Needed: 200 a year of the pin on which a sprung wheel arm swings, under a small indoor vehicle.

- Fork: two steel cheeks, each 5 mm thick, 62 mm over their outer faces, with eyes reamed to 10 mm.
- Between them sits the arm's boss, with a plastic bush of 10.03 mm bore at each end. The bushes' middles are about 40 mm apart, and about 8 mm from the middles of the cheeks.
- Motion: about 4 degrees each way, at every bump in the floor.
- Load: up to 550 N on each bush, in opposite directions.
- Room: a castor swings past one cheek, so nothing may stand out more than 4.5 mm there. The other side is free.
- It must come out for service without damage to the fork.
- Damp floors, no greasing.

A headed pin with a circlip goes in from the castor's side and, with the castor off, comes out again with pliers. The head is 14 mm in diameter and only 3 mm thick, which keeps it inside the 4.5 mm of room; the circlip needs more length and lies on the free side.

The shank is 9.97 mm, a sliding fit in eyes and bushes. Bending is at most 550 × 8 / 97 = 45 MPa; the pin's stainless steel 1.4305 has a yield strength of at least 190 MPa, four times as much. The pin is turned in one chucking and left bare, so the plastic bushes run on smooth steel and no coat adds to the diameter.

Blackened C45 would be stronger, but does not meet the need for damp floors without greasing: blackening keeps rust off only under oil, and a rusty pin wears the bushes and seizes in the eyes. The circlip is bought in stainless steel too, for the same groove.

The groove, 9.6 mm in diameter and 1.1 mm wide, starts 62.6 mm under the head. That leaves 0.6 mm over the fork, so the circlip carries no preload, and the groove lies outside the bent length. The end is chamfered by 0.8 mm to find the second eye.

The model, in OpenSCAD:

```openscad
// Pivot pin, of stainless steel 1.4305, left bare.

$fn = 96;

PIN_GROOVE = [9.6, 1.1];  // diameter, width
PIN_D = 10;
PIN_PLAY = 0.03;
PIN_HEAD = 14;
PIN_HEAD_T = 3;
FORK_Y0 = 29;
FORK_Y1 = 91;
FORK_PLAY = 0.3;

PIN_GROOVE_Z = FORK_Y1 - FORK_Y0 + 2 * FORK_PLAY;
PIN_L = PIN_GROOVE_Z + PIN_GROOVE[1] + 2.7;

// A round piece, from the (diameter, z) corners of its half section.
module turned(points) {
    rotate_extrude()
        polygon([for (p = points) [p[0] / 2, p[1]]]);
}

// z = 0 is under the head.
function pin_section() =
    let (d = PIN_D - PIN_PLAY, groove = PIN_GROOVE_Z)
    [
        [0, -PIN_HEAD_T],
        [PIN_HEAD, -PIN_HEAD_T],
        [PIN_HEAD, 0],
        [d, 0],
        [d, groove],
        [PIN_GROOVE[0], groove],
        [PIN_GROOVE[0], groove + PIN_GROOVE[1]],
        [d, groove + PIN_GROOVE[1]],
        [d, PIN_L - 0.8],
        [d - 1.6, PIN_L],
        [0, PIN_L]
    ];

turned(pin_section());
```
